Deck and sides of a spin coater's cabinet, lowered over the chassis. Millimetres from the cabinet's centre on the base plate; y rearward.
- Outline 620×620, deck z 280. Front wall reaches back to y −301.
- Frame inside: 560 wide.
- Base: M5 at x ±293, y 0, ±200; foot studs M8 at (±291,±268).
- Rear panel, y 308.5: M4 at z 268, x ±70, ±210; x ±298, z 67, 197.
- Bowl at (−10,−15): rim 547, lip 560 across; lifts with 307 N.
- From there, u at 42°, v square to it: hinge M6 (325,3), (325,31), (313,17); 5 mm dowels (310,0.5), (310,33.5); spring duct 50×25 at (279,17); earth stud (335,59).
- Right side, service access: y −265 to 235, z 32 to 222; y −100 to 70 from z 10. Cover: M4 at y −245, −125, 95, 215, z 25, 229.
- Corner plate: M6 (212,−271). Earth stud (−293,110).
- Solvent splashes; 60 yearly.

Deck and both sides are one blank of 1.5 mm 304, laser-cut and folded, so the two long upper edges have no seam where resist could lodge. Only the front edge is left to weld, to the front wall, and the outside is brushed.

The lower flanges turn in 26 mm. That takes the base screws and still leaves 4 mm on each side of the 560 mm frame as the hood comes down. Notches in them clear the foot studs. At the back, 20 mm flanges carry the nuts for the rear panel. All nuts are pressed in, because thread cut in 1.5 mm sheet would hold too few turns.

The deck's opening is 553 mm across. The bowl's rim passes it with 3 mm all round, and its lip overlaps by 3.5 mm for sealant. That joint must hold the 307 N and is to be tested.

The hinge's dowel holes are reamed to 5.03 mm, so the parts above and below the deck line up through it.

The model, in CadQuery:

```python
"""Hood. Deck and both sides from one blank."""

import math

import cadquery as cq

WIDTH = 620  # cabinet, across and front to back
HEIGHT = 280
HALF = WIDTH / 2
SHEET = 1.5
BEND = 2 * SHEET  # outer radius of every fold
WRAP = 9  # the front wall reaches so far round its corners, to the ground weld
RETURN = 26  # flanges that stand on the base
FLANGE = 20  # flanges at the back of hood and console
RELIEF = 0.5  # between flanges that meet
FOOT_H, FOOT_NUT_H = 15, 4
FOOT_X, FOOT_Y = 291, 268
BASE_T = 4
BASE_Z = FOOT_H + FOOT_NUT_H
FLOOR_Z = BASE_Z + BASE_T
BASE_SCREW_OUT, BASE_SCREW_PITCH = 293, 200
REAR_SCREW_IN = 12  # from the cabinet's outline
SERVICE_LAP = 14
ACCESS_Y, ACCESS_Z, ACCESS_W, ACCESS_H = -15, 150, 500, 190  # opening in the right side, for belt, seal, trap, motor, lid lock, board, supply, servo drive, console and gas spring
ACCESS_ROW = (-230, -110, 110, 230)
BAY_W = 170
BAY_Z = 33
CORNER_SCREW_X, CORNER_SCREW_Y = 212, -271
CX, CY = -10, -15  # axis of bowl, spindle and lid
RIM_R = 272
HINGE_TURN = 42
BLOCK_W = 100
LUG_OUT = 33
HINGE_V = BLOCK_W / 2 - LUG_OUT  # the lugs are flush with one side of the block
POST_DOWEL_U = 310
POST_DOWELS_APART = 33
POST_DOWEL_SLIP = 5.03
DECK_STUD_U = 335
DECK_STUD_V = 42
COLUMN_U = 305
UPSTAND_U = 279
UPSTAND_L = 50
UPSTAND_W = 25
UPSTAND_R = 5
UPSTAND_PLAY = 0.1
HOOD_STUD_Y = 110
CLEAR = {3: 3.4, 4: 4.5, 5: 5.5, 6: 6.6, 8: 9, 10: 11}
CLINCH = {4: (7.9, 2, 5.4), 5: (8.7, 2, 6.4), 6: (11, 4, 8.7)}  # body, its height, shank

BASE_ROW = (-BASE_SCREW_PITCH, 0, BASE_SCREW_PITCH)
SIDE_SCREWS = [(side * BASE_SCREW_OUT, y) for side in (-1, 1) for y in BASE_ROW]
REAR_SCREWS = [(x, HEIGHT - REAR_SCREW_IN) for x in (-210, -70, 70, 210)]
REAR_SCREWS += [(side * (HALF - REAR_SCREW_IN), z - FLOOR_Z) for side in (-1, 1) for z in (90, 220)]
ACCESS_SCREWS = [(x, side * (ACCESS_H + SERVICE_LAP) / 2) for side in (-1, 1) for x in ACCESS_ROW]
HINGE_POST_SCREWS = [(COLUMN_U + 20, -14), (COLUMN_U + 20, 14), (COLUMN_U + 8, 0)]
POST_DOWELS = [(POST_DOWEL_U, side * POST_DOWELS_APART / 2) for side in (-1, 1)]

# workplanes on the faces of the hood
turn = math.radians(HINGE_TURN)
deck = cq.Workplane("XY", origin=(0, 0, HEIGHT))
hinge = cq.Workplane(cq.Plane((CX, CY, HEIGHT), (math.cos(turn), math.sin(turn), 0), (0, 0, 1))).center(0, HINGE_V)
returns = cq.Workplane("XY", origin=(0, 0, SHEET))
access = cq.Workplane("YZ", origin=(HALF, ACCESS_Y, ACCESS_Z - FLOOR_Z))
rear = cq.Workplane("XZ", origin=(0, HALF - 2 * SHEET, 0))  # inner face of the rear flanges


def bend_section(workplane):
    """Section of a right-angled bend about the workplane's origin."""
    inner, c = BEND - SHEET, math.sqrt(0.5)
    return (
        workplane.moveTo(inner, 0)
        .lineTo(BEND, 0)
        .threePointArc((BEND * c, BEND * c), (0, BEND))
        .lineTo(0, inner)
        .threePointArc((inner * c, inner * c), (inner, 0))
        .close()
    )


flat, front, back, flange = HALF - BEND, WRAP - HALF, HALF - SHEET - BEND, FLANGE - BEND
depth = back - front

# deck, sides and the returns on the base
inside = (
    cq.Workplane("XY", origin=(0, front, SHEET))
    .box(WIDTH - 2 * SHEET, depth, HEIGHT - 2 * SHEET, centered=(True, False, False))
    .edges("|Y")
    .fillet(BEND - SHEET)
)
between_returns = cq.Workplane("XY", origin=(0, front, 0)).box(
    2 * (HALF - RETURN), depth, 2 * SHEET, centered=(True, False, False)
)
hood = (
    cq.Workplane("XY", origin=(0, front, 0))
    .box(WIDTH, depth, HEIGHT, centered=(True, False, False))
    .edges("|Y")
    .fillet(BEND)
    .cut(inside)
    .cut(between_returns)
)

# mitred flanges at the back
outer_back = cq.Workplane("XZ", origin=(0, back + BEND, 0))
top, end = HEIGHT - BEND, flat - RELIEF
top_flange = bend_section(cq.Workplane("YZ", origin=(0, back, top))).extrude(end, both=True)
top_flange = top_flange.union(
    outer_back.polyline([(-end, top), (end, top), (end - flange, top - flange), (flange - end, top - flange)])
    .close()
    .extrude(SHEET)
)
low, high = BEND + RELIEF, HEIGHT - BEND - RELIEF
side_flange = bend_section(cq.Workplane("XY", origin=(flat, back, low))).extrude(high - low)
side_flange = side_flange.union(
    outer_back.polyline([(flat, low), (flat, high), (flat - flange, high - flange), (flat - flange, low)])
    .close()
    .extrude(SHEET)
)
hood = hood.union(top_flange).union(side_flange).union(side_flange.mirror("YZ"))

# bowl opening, with the way of the gas spring's upstand
hood = hood.copyWorkplane(deck).pushPoints([(CX, CY)]).hole(2 * (RIM_R + SHEET + BEND), SHEET)
strut_slot = (
    hinge.center(UPSTAND_U, 0)
    .box(UPSTAND_L + 2 * UPSTAND_PLAY, UPSTAND_W + 2 * UPSTAND_PLAY, 4 * SHEET)
    .edges("|Z")
    .fillet(UPSTAND_R + UPSTAND_PLAY)
)
hood = hood.cut(strut_slot)

# notches for the feet's studs
hood = (
    hood.copyWorkplane(returns)
    .rarray(2 * (FOOT_X - 10), 2 * FOOT_Y, 2, 2)
    .slot2D(20 + 12, 12)
    .cutBlind(-SHEET)
)

# access opening in the right side
half = [
    (BAY_W / 2, BAY_Z - ACCESS_Z),
    (BAY_W / 2, -ACCESS_H / 2),
    (ACCESS_W / 2, -ACCESS_H / 2),
    (ACCESS_W / 2, ACCESS_H / 2),
]
opening = (
    access.polyline(half + [(-x, y) for x, y in half[::-1]])
    .close()
    .extrude(-SHEET)
    .edges("|X")
    .fillet(8)
)
hood = hood.cut(opening)

# screws, studs and dowels
hood = hood.copyWorkplane(returns).pushPoints(SIDE_SCREWS).hole(CLINCH[5][2], SHEET)
hood = hood.copyWorkplane(rear).pushPoints(REAR_SCREWS).hole(CLINCH[4][2], SHEET)
hood = hood.copyWorkplane(access).pushPoints(ACCESS_SCREWS).hole(CLINCH[4][2], SHEET)
hood = hood.copyWorkplane(deck).pushPoints([(CORNER_SCREW_X, CORNER_SCREW_Y)]).hole(CLINCH[6][2], SHEET)
hood = hood.copyWorkplane(hinge).pushPoints(HINGE_POST_SCREWS).hole(CLEAR[6], SHEET)
hood = hood.copyWorkplane(returns).pushPoints([(-BASE_SCREW_OUT, HOOD_STUD_Y)]).hole(5, SHEET)
hood = hood.copyWorkplane(hinge).pushPoints([(DECK_STUD_U, DECK_STUD_V)]).hole(5, SHEET)
hood = hood.copyWorkplane(hinge).pushPoints(POST_DOWELS).hole(POST_DOWEL_SLIP, SHEET)

result = hood
```
